A walking robot of up to 5 kg is lifted and hung by a single loop on its back, which must admit a hook or two fingers: at least 30 mm wide and 25 mm high inside. The loop stands across the body on a flat face, over two M3 threaded holes 28 mm to each side of the centreline; the screws pass through 3.5 mm of another piece before they reach the thread. A 4.2 mm supply lead and a 3 mm USB lead run through the loop, up to 15.5 mm above the face that it stands on, and two signal leads cross just over its crown. It is used indoors, and two are needed a year.

The loop has to carry 49 N and leave room for a hook. It is a round arch in PA12, powder printed, 10 mm wide and 4 mm thick, with an opening 36 mm wide and 41 mm high. The leads that run through it set its height: they take the lowest 15.5 mm and leave 25.5 mm above them, against the 25 mm needed. The loop stands 45 mm high for this; one of 33 mm would leave 13.5 mm, 11.5 mm short. The designer of the leads is asked to lay the two signal leads 12 mm higher than a 33 mm loop would need, so that they clear the crown.

Treated as a plain beam between its legs, with no help from their stiffness, the crown sees 49 x 40/4 = 490 N mm. Over a section of 10 x 4²/6 = 27 mm³ that is 18 MPa, which leaves margin in nylon.

It is printed lying on its side, so the layers follow the loop and the pull does not try to part them. The feet are 4 mm thick and reach outward to the screws, where a driver comes straight down past the legs. A 1.5 mm fillet eases each corner between foot and leg and still leaves room for the screw head.

The part in FreeCAD (millimetres):

```python
"""Arch. The lifting loop, across y on two screwed feet."""

import FreeCAD as App
import Part
from FreeCAD import Vector

CLEAR = {2: 2.3, 2.5: 2.8, 3: 3.4}  # clearance holes
PAD, PAD_T = 10, 4  # the loop's width; the thickness of loop and feet
ARCH_R = 22
ARCH_H = 45  # leaves 25.5 free above the leads that run through the loop
ARCH_SCREW_Y = 28


def crown(r):
    """Half circle over the legs, from +y to -y."""
    return Part.Arc(
        Vector(-PAD / 2, r, centre_z),
        Vector(-PAD / 2, 0, centre_z + r),
        Vector(-PAD / 2, -r, centre_z),
    ).toShape()


def leg(side):
    """One foot and leg in profile, from the outside of the crown to the inside."""
    inner_r = ARCH_R - PAD_T
    foot_y = ARCH_SCREW_Y + PAD / 2
    points = [
        (ARCH_R, centre_z),
        (ARCH_R, PAD_T),
        (foot_y, PAD_T),
        (foot_y, 0),
        (inner_r, 0),
        (inner_r, centre_z),
    ]
    return Part.makePolygon([Vector(-PAD / 2, side * y, z) for y, z in points]).Edges


centre_z = ARCH_H - ARCH_R
profile = Part.Wire([crown(ARCH_R)] + leg(-1) + [crown(ARCH_R - PAD_T)] + leg(1)[::-1])
arch = Part.Face(profile).extrude(Vector(PAD, 0, 0))

# the corners between feet and legs, along x
corners = [
    e
    for e in arch.Edges
    if abs(e.CenterOfMass.x) < 0.01
    and abs(e.CenterOfMass.z - PAD_T) < 0.01
    and abs(e.CenterOfMass.y) < ARCH_SCREW_Y
]
arch = arch.makeFillet(1.5, corners)

for side in (1, -1):
    arch = arch.cut(Part.makeCylinder(CLEAR[3] / 2, PAD_T + 2, Vector(0, side * ARCH_SCREW_Y, -1)))

result = arch
Part.show(result)
```
